- Draws a cutting blade back with its rod; the forward push bypasses it.
- Fork on the rod: 45 mm wide overall, slot 13 mm, cross hole 20.00 mm.
- Blade tang in the slot: 12.8 mm thick, hole 20.5 mm.
- A circlip groove near each end of the cross hole; the grooves' inner walls are 38.2 mm apart.
- Normal load is only friction. If scrap jams the blade, the pull reaches 143 kN.
- It can leave on one side only: on the other, a plate stands 1 mm from the fork and covers that end to within 3 mm of its middle. It must come out by hand on deck after months in sea water and grease.
- 20 a year.

The jam decides the size. Each cheek takes 71 kN, about 9.5 mm from where the tang loads the pin. That bends a 19.95 mm pin to 71,300 x 9.55 / 780 = 870 MPa. It is close to yield for stainless 420 at 38 HRC, and accepted for a rare event. Shear is only 228 MPa.

The length is 38 mm, which leaves at least 0.2 mm between the circlips. The diameter is 0.05 under the fork's hole, so the pin slips in by hand.

With the far end partly covered, a stout drift can't strike its middle. One end has an M6 thread 8 mm deep for a screw that pulls it. The hole stops well short of the middle, where bending is greatest. It is turned, tapped, hardened and ground, with 0.5 mm chamfers on both ends.

CAD program (build123d, mm):

```python
"""Blade pin."""

from math import radians, tan
from build123d import *

LEAD_IN = 0.5
DRILL_POINT = 140
PIN_D = 20
PIN_L = 38
PIN_PLAY = 0.05
PULLER_D, PULLER_PITCH, PULLER_L = 6, 1, 8
UP = (Align.CENTER, Align.CENTER, Align.MIN)


def point_length(d):
    """Length of a drill's point."""
    return d / 2 / tan(radians(DRILL_POINT / 2))


def pilot_depth(pitch, thread_l):
    """Full-diameter depth of the drilling under a blind thread."""
    return thread_l + 2 * pitch


def drilling(*steps, lead_in=LEAD_IN, pointed=True):
    """The room of a blind hole below z = 0: steps of (diameter, depth), a chamfered mouth and the drill's point."""
    mouth = steps[0][0] / 2
    section, top = [(0, 0), (mouth + lead_in, 0)], lead_in
    for d, depth in steps:
        section += [(d / 2, -top), (d / 2, -depth)]
        top = depth
    section.append((0, -top - point_length(steps[-1][0]) * pointed))
    with BuildPart() as hole:
        with BuildSketch(Plane.XZ):
            Polygon(*dict.fromkeys(section), align=None)
        revolve(axis=Axis.Z)
    return hole.part


def tapped_hole(d, pitch, thread_l):
    return drilling((d, thread_l), (d - pitch, pilot_depth(pitch, thread_l)))


puller = tapped_hole(PULLER_D, PULLER_PITCH, PULLER_L)
with BuildPart() as pin:
    Cylinder((PIN_D - PIN_PLAY) / 2, PIN_L, align=UP)
    chamfer(pin.edges().filter_by(GeomType.CIRCLE), LEAD_IN)
    with Locations((0, 0, PIN_L)):
        add(puller, mode=Mode.SUBTRACT)

result = pin.part
```
